Two 7.6 kg batteries ride low in our field robot, one behind the other, and need a tray. Datum: robot's middle, on top of the two keel rails; y rearward.

The rails are 30 mm wide, at x = ±60. M6 bolts pass through them at y = -76 and 450; separate end stops go under the same bolts. The batteries are 229 mm long and 208 high, centred at y = 72 and 302. Cases vary up to 140 mm in width.

A strap loops round each battery, your tray and both rails. It runs straight from the case's top edge, at x = 69, to the rail's outer face at x = 75; stay inside that line. Batteries are lifted 22 mm and drawn out to the rear.

Jolts reach 3 g, or 224 N a battery, in any direction. Water may get in. Three trays a year.

The rails carry the weight and the straps hold the batteries down, so the tray only has to locate them sideways. A channel folded from 1.5 mm 5052 sheet does that; this alloy bends well at an inside radius of 1.5 mm.

Inside it is 142 mm wide, which leaves 1 mm a side for the widest case. Outside it is 145 mm, and at the top of its 50 mm walls it still clears the straps by about 1 mm. The ends stay open, so a battery has only the separate stop to pass on its way out.

The tray runs from y = -90 to 464, 14 mm beyond the bolts, which pass four 6.6 mm holes.

Under each battery the floor has an 86 x 180 mm window. It lies within the 90 mm gap between the rails, so the floor that carries load is backed by a rail, and water runs out.

CAD program (build123d, mm):

```python
"""Battery tray."""

from math import copysign
from build123d import *

CLEAR = {3: 3.4, 4: 4.5, 5: 5.5, 6: 6.6, 8: 9, 10: 11}


def strip(plane, points, thickness, radius):
    """The edge view of a bent sheet whose middle runs through points; radius is the inside of each bend."""
    points = [Vector(p) for p in points]
    ways = [(b - a).normalized() for a, b in zip(points, points[1:])]
    sides, bends = ([], []), []
    for k, point in enumerate(points):
        a, b = ways[max(k - 1, 0)], ways[min(k, len(ways) - 1)]
        across = Vector(-a.Y - b.Y, a.X + b.X) * (thickness / 2 / (1 + a.dot(b)))
        sides[0].append(point + across)
        sides[1].append(point - across)
        if 0 < k < len(ways):
            inward = across * copysign(1, a.cross(b).Z)
            bends += [(point + inward, radius), (point - inward, radius + thickness)]
    with BuildSketch(plane) as edge_view:
        Polygon(*sides[1], *reversed(sides[0]), align=None)
        for corner, r in bends:
            fillet(edge_view.vertices().sort_by_distance(corner)[0], r)
    return edge_view.sketch


KEEL_X = 60
KEEL_BOLTS_Y = (-76, 450, -470)
SHEET_T = 1.5
BATTERY_SIZE = (138, 229, 208)
BATTERIES_Y = (72, 302)
TRAY_PLAY = 2  # a side: the tray takes cases up to 140 wide
TRAY_HALF, TRAY_WALL, TRAY_ENDS = BATTERY_SIZE[0] / 2 + TRAY_PLAY, 50, (KEEL_BOLTS_Y[0] - 14, KEEL_BOLTS_Y[1] + 14)
TRAY_BOLTS = [(side * KEEL_X, y) for y in KEEL_BOLTS_Y[:2] for side in (1, -1)]
TRAY_WINDOW = (86, 180)

side = TRAY_HALF + SHEET_T / 2
with BuildPart() as tray:
    extrude(strip(Plane.XZ.offset(-TRAY_ENDS[0]), [(-side, TRAY_WALL), (-side, SHEET_T / 2), (side, SHEET_T / 2), (side, TRAY_WALL)], SHEET_T, SHEET_T), amount=TRAY_ENDS[1] - TRAY_ENDS[0], dir=(0, 1, 0))
    with Locations(*TRAY_BOLTS):
        Hole(CLEAR[6] / 2)
    with BuildSketch():
        with Locations(*[(0, y) for y in BATTERIES_Y]):
            RectangleRounded(*TRAY_WINDOW, 12)
    extrude(amount=SHEET_T, mode=Mode.SUBTRACT)

result = tray.part
```
